This shaft carries a servo motor's rotor and encoder disc and drives the customer's machine. Stations are in mm behind the mounting face.

- Output: 11 h6, from -30, with a 4 x 4 x 18 key and an M4 thread in the end. An optional seal runs on 14 mm from -2.8 to 1.
- Bearings: bore 15 from 4.6 to 13.6; bore 10 from 51 to 59.
- Rotor core: bore 15, from 17.5 to 45.5, with a tab 2.4 wide and 0.7 deep. A 2 mm ring of bore 15 lies at each end.
- Encoder hub: bore 7, from 59, over a tail that ends at 63. An M3 x 10 screw enters the tail by 7.2 mm. A 2 mm dowel at 61.1 reaches in to 2.6 mm from the axis.
- Key, tab and dowel share one angle.
- Loads: 245 N across at -15, 98 N along the axis either way, 1.78 N m, 5000 rpm.
- Quantity: 60,000 a year.

Every fit but the key's is round and on one axis, so the shaft is turned from C45 bar and these fits are ground between centres. The threaded holes in its ends serve as centre holes: they open in 60° countersinks, 5.4 mm across at the tip and 4.4 mm at the tail. In plain 90° countersinks 0.3 mm wide, a 60° centre would bear only on the thread's edge. The countersinks leave 0.3 mm to the floors of keyway and dowel slot, and about 6 mm of thread for the M3 screw. The diameters fall away from an 18 mm collar toward both ends. The front bearing goes on from the tip and the rotor from the tail, each up to the collar. A 13 mm shoulder stops the rear bearing.

The highest bending stress is about 18 MPa, in the middle of the front bearing's seat and at the 11 mm neck, where it is 245 N x 9.5 mm / 131 mm³. A 3 mm radius leads from the neck to the seal land.

The rotor seat is 15.045 mm, so core and rings press on. Its slot is 2.5 mm wide and 0.8 mm deep, which leaves the tab 0.1 mm of play. The slot for the dowel is 2.1 mm wide. Both are milled in one set-up with the keyway, which ties the encoder's angle to the magnets. The keyway is open at the tip and 2.5 mm deep.

The part in CadQuery (millimetres):

```python
"""Shaft."""

import cadquery as cq

LEAD_IN = 0.4
DOWEL_SLOT = 2.1
FRONT_BEARING, REAR_BEARING = (15, 32, 9, 20.4), (10, 26, 8, 15.1)
WAVE_H = 1.6
WAVE_AT, REAR_BEARING_AT = 3, 51
FRONT_BEARING_AT = WAVE_AT + WAVE_H
RETAINER_AT = REAR_BEARING_AT + REAR_BEARING[2]
LAMINATIONS = 56
SHEET = 0.5
CORE_AT, STACK = 17.5, LAMINATIONS * SHEET
ROTOR_BORE = 15
ROTOR_FIT = 0.045
ROTOR_SLOT_W = 2.5
ROTOR_SLOT_DEPTH = 0.8
BALANCE_T = 2
ROTOR_AT = CORE_AT - BALANCE_T
SHAFT_D, TIP_AT, TIP_CHAMFER = 11, -30, 0.5
NECK_AT, NECK_R, SEAL_LAND_D, SEAL_LAND_AT, JOURNAL_AT = -5.5, 3, 14, -2.8, 1
COLLAR_D, REAR_SHOULDER_D, HUB_SEAT_D, TAIL_AT = 18, 13, 7, 63
JOURNAL_FIT, KEY_FIT = 0.004, 0.027  # the middle of k5 and of P9
KEY_W = 4
KEY_L = 18
KEYWAY_DEPTH = 2.5
KEY_AT = -29.5
TIP_THREAD, TIP_DRILL, TAIL_THREAD, TAIL_DRILL = 8, 11, 8.5, 10.5
HUB_PLAY = 0.01
HUB_DOWEL_AT = 61.1
TAIL_SLOT_R = 2.5


def shaft_profile():
    """Radius and station of each corner, from the tip to the tail."""
    tip, land, journal, seat = SHAFT_D / 2, SEAL_LAND_D / 2, (FRONT_BEARING[0] + JOURNAL_FIT) / 2, (ROTOR_BORE + ROTOR_FIT) / 2
    rear, tail, collar, shoulder = (REAR_BEARING[0] + JOURNAL_FIT) / 2, (HUB_SEAT_D - HUB_PLAY) / 2, COLLAR_D / 2, REAR_SHOULDER_D / 2
    collar_at, seat_end, journal_end = FRONT_BEARING_AT + FRONT_BEARING[2], CORE_AT + STACK + BALANCE_T + 1.5, RETAINER_AT - 0.2
    return [(tip - TIP_CHAMFER, TIP_AT), (tip, TIP_AT + TIP_CHAMFER), (tip, NECK_AT), (land - LEAD_IN, SEAL_LAND_AT - LEAD_IN), (land, SEAL_LAND_AT), (land, JOURNAL_AT), (journal, JOURNAL_AT + 0.8),
            (journal, collar_at), (collar, collar_at), (collar, ROTOR_AT), (seat, ROTOR_AT), (seat, seat_end - 1), (shoulder, seat_end), (shoulder, REAR_BEARING_AT),
            (rear, REAR_BEARING_AT), (rear, journal_end - LEAD_IN), (rear - LEAD_IN, journal_end), (tail, journal_end), (tail, TAIL_AT - LEAD_IN), (tail - LEAD_IN, TAIL_AT)]


SHAFT_SLOTS = [(ROTOR_SLOT_W, ROTOR_BORE / 2 - ROTOR_SLOT_DEPTH, CORE_AT - 0.2, REAR_BEARING_AT - 1.5), (DOWEL_SLOT, TAIL_SLOT_R, HUB_DOWEL_AT - 0.5, TAIL_AT)]

corners = shaft_profile()
shaft = (
    cq.Workplane("XZ")
    .moveTo(0, TIP_AT)
    .polyline(corners[:3], includeCurrent=True)
    .radiusArc(corners[3], NECK_R)
    .polyline(corners[4:], includeCurrent=True)
    .lineTo(0, TAIL_AT)
    .close()
    .revolve(360, (0, 0, 0), (0, 1, 0))
)

for station, way, d, core, thread, drill in ((TIP_AT, -1, 4, 3.3, TIP_THREAD, TIP_DRILL), (TAIL_AT, 1, 3, 2.5, TAIL_THREAD, TAIL_DRILL)):
    end = cq.Workplane(cq.Plane(origin=(0, 0, station), xDir=(1, 0, 0), normal=(0, 0, way)))
    shaft = shaft.copyWorkplane(end).cskHole(d, d + 1.4, 60, depth=thread)  # seats the grinder's 60 degree centre
    shaft = shaft.copyWorkplane(end).hole(core, drill)

# keyway, open at the tip
keyway = (
    cq.Workplane("XZ")
    .workplane(offset=KEYWAY_DEPTH - SHAFT_D / 2)
    .center(0, KEY_AT)
    .slot2D(2 * KEY_L, KEY_W - KEY_FIT, 90)
    .extrude(-SHAFT_D / 2)
)
shaft = shaft.cut(keyway)

for width, floor, start, stop in SHAFT_SLOTS:
    slot = (
        cq.Workplane("XZ")
        .workplane(offset=-floor)
        .center(0, (start + stop) / 2)
        .slot2D(stop - start + width, width, 90)
        .extrude(-ROTOR_BORE / 2)
    )
    shaft = shaft.cut(slot)

result = shaft
```
